- The right-hand pivot of a robot's wrist, which swings ±130° in a fork; a drive shaft turns inside it.
- Datum: the wrist centre, z outward along the swing axis.
- Wrist housing: face at z 63 with a 32 mm bore, and four M4 threads at radius 20.5, at 60, 120, 240 and 300°.
- Fork: a ball bearing 50 × 65 × 7 from z 68 to 75; its outer ring floats in the fork.
- Drive shaft: a double-row bearing 10 × 26 × 12 from z 65.5 to 77.5, which must stay put against a bevel gear's thrust.
- A belt pulley turns beyond z 80.5, on a 15 mm hub.
- Radial load up to 2 kN (240 N m of roll over 118 mm between the pivots).
- It is fitted from outside, through the fork. 300 a year.

One bearing sits outside this piece and one inside it, centred on the same plane, so the wall between them has to hold the screws as well. C45 steel turned from bar gives two hard-wearing, ground seats in a ring that thin.

A 32 mm spigot centres the piece in the wrist housing. The 50 mm seat follows, ending at a 55 mm rim that holds the ball bearing's inner ring. Inside, the 26 mm seat is open toward the wrist and stops at a lip with a 22.5 mm hole. The shaft's bearing rests against that lip, and the pulley's hub passes through.

Four M4 screws go in from outside, at a radius between the two seats. Their heads are sunk level with the outer face at z 79, which leaves 1.5 mm to the turning pulley.

CAD program (build123d, mm):

```python
"""Trunnion."""

import math
from dataclasses import dataclass
from types import SimpleNamespace as Sizes
from build123d import *

HERE = Location()
PITCH = {3: 0.5, 4: 0.7, 5: 0.8, 6: 1, 8: 1.25, 10: 1.5, 12: 1.75, 16: 2}
CLEAR = {3: 3.4, 4: 4.5, 5: 5.5, 6: 6.6, 8: 9, 10: 11, 12: 13.5, 16: 18}
LEAD_IN = 0.5
PLAY = 0.04
TIGHT = 0.02
DRILL_POINT = 140


def lift(z):
    return Pos(0, 0, z)


def polar(radius, angle):
    return radius * math.cos(math.radians(angle)), radius * math.sin(math.radians(angle))


def outline(corners, inset=0.0):
    """A face with straight sides through (x, y) or (x, y, radius), anticlockwise, drawn in by inset."""
    points, turns = [Vector(*c[:2]) for c in corners], []
    for k, corner in enumerate(corners):
        a, b = (points[k] - points[k - 1]).normalized(), (points[(k + 1) % len(points)] - points[k]).normalized()
        turn = math.atan2(a.cross(b).Z, a.dot(b))
        inward = Vector(-(a + b).Y, (a + b).X).normalized()
        point = points[k] + inward * (inset / math.cos(turn / 2))
        radius = max(corner[2] - math.copysign(1, turn) * inset, 1) if len(corner) > 2 else 0
        run = radius * math.tan(abs(turn) / 2)
        turns.append((point - a * run, point + inward * math.copysign(radius / math.cos(turn / 2) - radius, turn), point + b * run))
    edges = []
    for k, (start, middle, end) in enumerate(turns):
        if (start - turns[k - 1][2]).length > 1e-6:
            edges.append(Edge.make_line(turns[k - 1][2], start))
        if (end - start).length > 1e-6:
            edges.append(Edge.make_three_point_arc(start, middle, end))
    return Face(Wire(edges))


def half(corners):
    """The half section (radius, z) of a round body."""
    return Plane.XZ * outline(corners)


def lathed(corners, place=HERE):
    return Solid.revolve(half(corners), 360, Axis.Z).moved(place)


def rod(across, start, end, place=HERE):
    return Solid.make_cylinder(across / 2, end - start, Plane((0, 0, start))).moved(place)


@dataclass
class Holes:
    """Drilled, tapped, reamed, bored or flat-bottomed holes; over is the metal that may stand above the face, beyond is how far the drill goes past a thread."""
    face: Location
    spots: list
    d: float
    depth: float
    kind: str = "drill"
    through: bool = False
    over: float = 0.5
    fine: float = 0
    beyond: float = 0

    @property
    def pitch(self):
        return (self.fine or PITCH[self.d]) if self.kind == "tap" else 0

    @property
    def drill(self):
        return round(round((self.d - (0.2 if self.kind == "ream" else self.pitch)) * 20) / 20, 2)

    @property
    def drilled(self):
        return self.depth + (0 if self.through else 1 if self.kind == "ream" else self.beyond or 3 * self.pitch)

    @property
    def point(self):
        return 0 if self.kind in ("flat", "bore") else self.drill / 2 / math.tan(math.radians(DRILL_POINT / 2))

    def seats(self, height=0):
        return [self.face * Pos(x, y, height) for x, y in self.spots]

    def solids(self):
        if self.through or not self.point:
            return [rod(self.d, -self.depth - 0.5 * self.through, self.over, place) for place in self.seats()]
        step = [(self.drill / 2, -self.depth), (self.d / 2, -self.depth)] if self.drilled > self.depth else []
        shape = [(0, -self.drilled - self.point), (self.drill / 2, -self.drilled), *step, (self.d / 2, self.over), (0, self.over)]
        return [lathed(shape, place) for place in self.seats()]

    def threads(self):
        return [{"male": False, "d": self.d, "pitch": self.pitch, "from": list(a.position), "to": list(b.position)} for a, b in zip(self.seats(), self.seats(-self.depth))]


def passing(face, spots, thread, depth, **more):
    return Holes(face, spots, CLEAR[thread], depth, through=True, **more)


def spot_faced(floor, spots, d, over):
    return Holes(floor, spots, d, 0, "flat", over=over)


def machine(*groups):
    """Cuts features out of the piece that is being built."""
    for group in groups:
        machine(*group) if isinstance(group, list) else add(group.solids(), mode=Mode.SUBTRACT)


@dataclass
class Round:
    """A turned shape along z: outside and inside are steps of (diameter, up to z); nose is a cone at the end, (diameter, length)."""
    start: float
    outside: list
    inside: list = None
    chamfer: float = LEAD_IN
    nose: tuple = None

    @property
    def end(self):
        return self.outside[-1][1]

    def line(self, inside=False):
        steps, way = (self.inside, -1) if inside else (self.outside, 1)
        points, z = [], self.start
        for k, (d, end) in enumerate(steps):
            rises = [way * (d - steps[j][0]) / 2 if 0 <= j < len(steps) else 9 for j in (k - 1, k + 1)]
            first, last = (min(self.chamfer, rise / 2, (end - z) / 3) if rise > 0.3 else 0 for rise in rises)
            points += [(d / 2 - way * first, z), (d / 2, z + first)] if first else [(d / 2, z)]
            points += [(d / 2, end - last), (d / 2 - way * last, end)] if last else [(d / 2, end)]
            z = end
        if self.nose and not inside:
            points[-2:] = [(steps[-1][0] / 2, z - self.nose[1]), (self.nose[0] / 2, z)]
        return points

    def half(self):
        return half(self.line() + (self.line(True)[::-1] if self.inside else [(0, self.end), (0, self.start)]))


FOREARM = 1000
ELBOW = Sizes(barrel=92, deck=102, tube=95, front=322, wall=(264, 278), case=(172, 210), case_wall=8, way=(202, 110), way_d=44, boss=74, gland=(98, 0), cover=3)
J4_FACE = ELBOW.front + 2
FORK = Sizes(side=82, beam=50, cheek=66, gap=64, wall=6, rim=7, step=(-185, -135), slot=-428, bulkhead=-450, lead_way=(24, 46), hump=(-282, 22), plate=68, motors=55, seat=70, boss=75, cored=60, root=J4_FACE - FOREARM, cover=20, cover_wall=4, slope=6)
THIN_BEARING = Sizes(bore=50, split=55.5, outer=65, wide=7)
INPUT_BEARING = Sizes(bore=10, split=15.5, outer=26, wide=12)
SHIM = Sizes(thick=0.5, gear=(10, 16), sleeve=(22, 30))
INPUT_BEARING_AT = 65 + SHIM.thick
INPUT_BEARING_END = INPUT_BEARING_AT + INPUT_BEARING.wide
TRUNNION = Round(60, [(32 - PLAY, 63), (THIN_BEARING.bore + TIGHT / 2, FORK.boss), (55, 79)], [(INPUT_BEARING.outer - TIGHT / 2, INPUT_BEARING_END), (22.5, 79)], 0.3)
TRUNNION_SCREWS = [polar(20.5, a) for a in (60, 120, 240, 300)]
TRUNNION_HOLES = [spot_faced(lift(FORK.boss), TRUNNION_SCREWS, 7.5, 4.5), passing(lift(FORK.boss), TRUNNION_SCREWS, 4, 12)]

with BuildPart() as part:
    revolve(TRUNNION.half(), Axis.Z)
    machine(TRUNNION_HOLES)

result = part.part
```
